In a hollow robot joint drive, one shaft links magnets, brake and gear input at 3,000 rpm and up to 0.8 N m, round a fixed-size cable tube of 18 mm that turns far more slowly. Depths from the drive's output face are: a seal lip for 22 mm at 12.1 to 12.6; the wave generator, bore 24, at 20.4 to 27; ball bearings 25 × 32 × 4 at 29.1 and 52.8; a magnet ring, bore 27.55, at 33.3 to 49.3; brake hub and encoder ring, bore 24, from 56.8 to 67.1. Gear parts stand at 9.2 mm in front and an encoder ring at 67.9 mm behind, neither of which it may touch; the gear's grease must stay behind the seal, away from the cable tube, and 800 shafts are needed a year.

Everything on this shaft must run true to the two bearings, so it is one turned piece of C45 whose seats and seal track are ground between centres. Steel also suits the press fits and the rubbing lip on thin walls.

The bore is 19 mm, which clears the cable tube by 0.5 mm all round. The wall is then 1.5 mm under the seal and 2.5 mm under the wave generator. The torque stresses the latter by under 1 MPa.

Diameters rise from both ends toward the middle: 22, 24.02 and 25 mm in front, 24.02 and 25 mm behind, 27.5 mm between. So each part slides on from its own end. Wave generator, bearings and magnets stop at shoulders, the brake hub at the rear bearing, and the encoder ring at the hub. The 24.02 mm seats give a light press in 24 mm bores. A collar of 29.5 mm, 1 mm wide, stops the magnet ring, which is bonded with 0.05 mm of play.

The shaft runs from 10 to 67.1 mm, 0.8 mm short of its neighbours at each end.

The model, in build123d:

```python
"""Rotor shaft 20."""

from types import SimpleNamespace
from build123d import *

def drive_size(**given):
    """A hollow joint drive. Its output face is z = 0, and the depths are measured back from there."""
    j = SimpleNamespace(**given, bearing_wide=4, board_thick=1.6)
    j.cup_from = j.race - 1.5
    j.seal_from = j.cup_from + 1.2
    j.seal_to = j.seal_from + j.seal_wide
    j.spline_end = j.cup_from + j.cup + 1.1
    j.outer_end = j.spline_end - j.spline
    j.plate_end = j.spline_end + 1.5
    j.seat = j.plate_end + 3
    j.front_from = j.spline_end + 1
    j.stator_from = j.plate_end + 1.7
    j.stator_to = j.stator_from + j.stack + 6
    j.wall_from = j.stator_to + 0.5
    j.wall_to = j.wall_from + 3
    j.rear_from = j.wall_from + 1
    j.rear_to = j.rear_from + j.bearing_wide
    j.disc_to = j.wall_to + BRAKE_YOKE + BRAKE_ARMATURE + DISC_SLOT
    j.brake_to = j.wall_to + BRAKE_LONG
    j.tail_to = j.brake_to - OUTPUT_RING - RUNNING_GAP
    j.board_from = j.brake_to + 2
    j.cover_from = j.span - 5.5
    j.grip, j.boss, j.spline_pilot = j.mount_long - 4.7, j.seal_bore + 3, j.teeth + 4
    j.rear_circle, j.brake_circle, j.lead_circle, j.disc = j.board - 7, j.motor - 3.5, j.motor - 5.2, j.motor - 9.6
    return j


BRAKE_LONG = 14
BRAKE_YOKE = 8
BRAKE_ARMATURE = 1.5
DISC_SLOT = 1.5
RUNNING_GAP = 0.8
OUTPUT_RING = 0.9
LARGE = dict(family="large", shaft=25, bearing=32, rotor_seat=27.5, shaft_end=24, shaft_bore=19, seal=22, seal_bore=28, seal_wide=4, tube=18, tube_bore=15, motor=50, air_gap=34.4, housing=55, board=54,
             motor_lead=102, screw=3, mount_long=30, out_screw=4, cable=3)
SIZE_20 = drive_size(size=20, od=68, circle=61.5, bore=56, ring=48, out_circle=36, race=9.5, cup=19, spline=8, teeth=51, stack=14, span=82, ear=11, out_grip=6.8, out_long=14, out_tap=8, cap=60, dome=4.5,
                     rated=38, peak=56, speed=180, watts=200, brake=0.6, brake_d=55, brake_watts=10, **LARGE)
PRESS = 0.02
LEAD_IN = 0.3
PITCH = {2: 0.4, 2.5: 0.45, 3: 0.5, 4: 0.7, 5: 0.8, 6: 1, 8: 1.25}


def outline(points, plane=Plane.XY):
    """A face through corners (u, v) or (u, v, radius)."""
    face = Face(Wire.make_polygon([p[:2] for p in points]))
    for p in points:
        if len(p) > 2:
            face = face.fillet_2d(p[2], [face.vertices().sort_by_distance(p[:2])[0]])
    return plane * face


def broken(profile):
    """A turned profile of (diameter, z) or (diameter, z, chamfer), as corners (radius, z)."""
    corners, out = [Vector(p[0] / 2, p[1]) for p in profile], []
    for k, p in enumerate(profile):
        here, beside = corners[k], (corners[k - 1], corners[(k + 1) % len(corners)])
        out += [here + (other - here).normalized() * p[2] for other in beside] if len(p) > 2 else [here]
    return [(round(p.X, 4), round(p.Y, 4)) for p in out]


def half_section(profile):
    return outline(broken(profile), Plane.XZ)


def turned(profile):
    return Solid.revolve(half_section(profile), 360, Axis.Z)


def drilled_depth(hole):
    return hole.depth + {"tap": 2 * PITCH.get(hole.d, 1), "ream": 0.6}.get(hole.kind, 0)


def cutter(hole):
    through = 0.2 * ("through" in hole.kind)
    top = [(0, hole.bore[1]), (hole.bore[0], hole.bore[1]), (hole.bore[0], 0), (hole.d, 0)] if hole.bore else [(0, 0.2), (hole.d, 0.2)]
    if hole.sink:
        top = [(0, 0), (hole.sink, 0), (hole.d, (hole.d - hole.sink) / 2)]
    core = {"tap": hole.d - PITCH.get(hole.d, 1), "ream": hole.d - 0.2}.get(hole.kind)
    end = [(core, -hole.depth), (core, -drilled_depth(hole)), (0, -drilled_depth(hole))] if core else [(0, -hole.depth - through)]
    return Plane(hole.at, z_dir=-Vector(hole.along)).location * turned([*top, (hole.d, -hole.depth - through), *end])


def drill(holes):
    add([cutter(h) for h in holes], mode=Mode.SUBTRACT)


def rotor_shaft_profile(j, stock=0.0):
    """Input seal, wave generator, front bearing, magnets and their collar, rear bearing, brake hub and encoder ring."""
    track, end, journal, collar = j.seal + stock, j.shaft_end + PRESS + stock, j.shaft + stock, j.rotor_seat + 2
    nose, cam_from, cam_to, front, tail = -j.seal_from - RUNNING_GAP, -j.outer_end - 0.3, -j.cup_from - j.cup, -j.front_from - j.bearing_wide, -j.tail_to
    return [(j.shaft_bore, nose), (track, nose, LEAD_IN), (track, cam_from + 0.5), (end, cam_from), (end, cam_to), (journal, cam_to), (journal, front), (j.rotor_seat, front, 0.2), (j.rotor_seat, 2 - j.stator_to),
            (collar, 2 - j.stator_to), (collar, 1 - j.stator_to), (j.rotor_seat, 1 - j.stator_to), (j.rotor_seat, -j.rear_from), (journal, -j.rear_from), (journal, 0.2 - j.rear_to), (end, 0.2 - j.rear_to),
            (end, tail, LEAD_IN), (j.shaft_bore, tail)]


j = SIZE_20
profile = rotor_shaft_profile(j)
holes = ()

with BuildPart() as piece:
    revolve(half_section(profile), Axis.Z)
    if holes:
        drill(holes)

result = piece.part
```
